- Gives a steel oil or fuel tank a strong, tight thread for a filter, a level sender or a drain plug.
- Each fitting has an M22 × 1.5 neck 14 mm long, and seals with a ring under its collar. The largest collar is 36 mm across.
- The tank's top and bottom are 5 mm mild steel plates. Their holes are cut to suit and the boss is welded in.
- At the top, the sealing face is level with the plate's outside.
- At the bottom, the inner end is level with the tank's floor, so that the tank drains fully. The boss passes through a 70 mm hole in the deck below.
- Six per robot, 240 a year.
- Vibration; no pressure beyond the liquid's own head.

A 5 mm plate holds only three turns of this thread, so the port needs more depth. I make the boss 15 mm thick: the 14 mm neck goes in fully and does not stand out at the far side.

It is a plain disc of S235, which welds readily to the tank. The laser cuts it from plate, and one tapping operation finishes it. Both faces are alike, so it can be welded in either way up, and one piece serves top and bottom.

The diameter is 52 mm. The 36 mm collar leaves an 8 mm ring round it, which keeps the weld off the sealing face. In the deck's 70 mm hole there are 9 mm of room all round. Thread and face are masked when the tank is painted.

The part in FreeCAD (millimetres):

```python
"""Port boss."""

import FreeCAD as App
import Part
from FreeCAD import Vector

NECK = 22
PORT_STUD = 14  # ISO 9974 ports
PORT_BOSS_D = 52


def tank_boss(d, port):
    height = PORT_STUD + 1
    base = Vector(0, 0, -height)
    boss = Part.makeCylinder(d / 2, height, base)
    return boss.cut(Part.makeCylinder(port / 2, height, base))


result = tank_boss(PORT_BOSS_D, NECK)
Part.show(result)
```
